Current of up to 180 A has to pass through a plastic floor 2.5 mm thick, at a bolted joint that stays tight for years. On top, a copper contact strip is clamped with its underside 2 mm above the floor. Below, a brass M6 nut, 10 mm across flats, tightens against the floor's underside, and cable lugs follow it. An M6 brass bolt with a 10 mm hexagon head runs through everything.

The part you're designing fills the space between strip and nut. The plastic must not carry the bolt's clamping force, because it would creep. The floor's hole can be bored to suit, up to 10 mm. The place is dry but may see salt air. Order quantity is 1,200 a year.

Both the current and the clamping force should go through metal, so I turn a flanged copper sleeve and tin it.

The shank is 8.4 mm outside and 6.2 mm inside, which clears the M6 bolt. Its 25 mm² carry 180 A at about 7 A/mm². It is 2.7 mm long, so that it stands 0.2 mm proud of the floor's underside and the nut tightens on metal alone. A 2.5 mm shank, level with the floor, would leave no margin: the nut is wider than the shank, so a floor moulded even 0.1 mm too thick would stop it short of the copper, take the clamping force and creep. In return, the nut and the lugs sit 0.2 mm lower on the bolt, and the clamped joint has about 0.2 mm of play in the floor.

The rim is 2 mm thick, which sets the strip at its height. At 11 mm across it is wider than the flats of the bolt's head, so the strip is clamped between two metal faces. The rim also keeps the sleeve from dropping through the floor before the nut is on.

The part in build123d (millimetres):

```python
"""Terminal sleeve. It carries current and bolt load through the floor, so that no plastic creeps in the joint."""

from build123d import *

BOX_WALL = 2.5
LEAF_HOLE = 6.2
SLEEVE_D, SLEEVE_RIM_D, SLEEVE_RIM_T = 8.4, 11, 2
SLEEVE_PROUD = 0.2  # the shank outreaches the floor, so that the nut never lands on plastic


def outline(corners, plane=Plane.XZ):
    """A closed outline; a third number rounds that corner."""
    with BuildSketch() as sketch:
        Polygon(*[c[:2] for c in corners], align=None)
        for u, v, *radius in corners:
            if radius and radius[0] > 0:
                fillet(sketch.vertices().sort_by_distance((u, v, 0))[0], radius[0])
    return plane * sketch.sketch


def terminal_sleeve_section():
    bore, r, rim, end = LEAF_HOLE / 2, SLEEVE_D / 2, SLEEVE_RIM_D / 2, -BOX_WALL - SLEEVE_PROUD
    return [(bore, end), (r, end), (r, 0), (rim, 0), (rim, SLEEVE_RIM_T), (bore, SLEEVE_RIM_T)]


corners = terminal_sleeve_section()

with BuildPart() as part:
    revolve(outline(corners), Axis.Z)

result = part.part
```
